A robot's vacuum gripper hangs from a round mounting plate. Four of these parts hold its top plate below that, leaving room for valves between.

- They stand on a 90 × 90 mm square. Each plate has a clear hole for an M8 screw at every corner.
- The screws reach 18 mm past the upper plate and 10 mm past the lower one.
- The tallest unit on the lower plate is 132 mm high and reaches under the upper one. Leave at least 3 mm above it.
- Gripper and carton weigh 45 kg and see about 1 g sideways when the arm swings.
- Both plates must stay parallel.
- Mass counts against payload.
- 1,600 a year.

Length comes from the 132 mm unit: 136 mm leaves 4 mm above it. All four must be equally long or the plates tilt, so both ends are faced on the lathe.

The load is small. A sideways 440 N shared by four columns bends each with about 110 N × 68 mm = 7.5 N m, or 5 MPa. It also tilts the top plate, because the carton hangs far below. With the centre of mass taken 0.5 m under the columns, that is 440 N × 0.57 m = 250 N m about their middle. Across the square's 127 mm diagonal it pulls or pushes a column with 2 kN, or another 4 MPa, well below the 15 kN of its screws. The diameter is set by the joints instead. At 25 mm, with 1 mm chamfers, the end face bears on about 350 mm² round each plate's 9 mm hole, so 15 kN of screw tension presses it with 43 MPa. A slimmer column would bear harder on the plates and give a narrower footing.

Aluminium keeps the mass low. The bar is used at its drawn diameter, so the lathe only faces, chamfers and taps. Each end has M8 threads 21 mm deep, enough for the longer screw, which makes the column the same either way up.

The part in OpenSCAD (millimetres):

```openscad
// Gripper column.

$fn = 96;

LEAD_IN = 1;
COLUMN_D = 25;
COLUMN_H = 136;

TAP = 8;
DRILL_D = 6.7;
THREAD = 21;
DEPTH = 24;

eps = 1;

// A body turned about z, with a chamfer on each corner that stands out.
module turned(d, h, edge = LEAD_IN) {
    r = d / 2;
    rotate_extrude()
        polygon([[0, 0], [r - edge, 0], [r, edge], [r, h - edge], [r - edge, h], [0, h]]);
}

// A tapped hole going up from z = 0, with the drill's point at its end.
module tapped(size, d, thread, depth) {
    r = d / 2;
    rotate_extrude()
        polygon([
            [0, -eps], [size / 2, -eps], [size / 2, thread],
            [r, thread], [r, depth], [0, depth + 0.6 * r]
        ]);
}

difference() {
    turned(COLUMN_D, COLUMN_H);

    tapped(TAP, DRILL_D, THREAD, DEPTH);
    translate([0, 0, COLUMN_H])
        mirror([0, 0, 1])
            tapped(TAP, DRILL_D, THREAD, DEPTH);
}
```
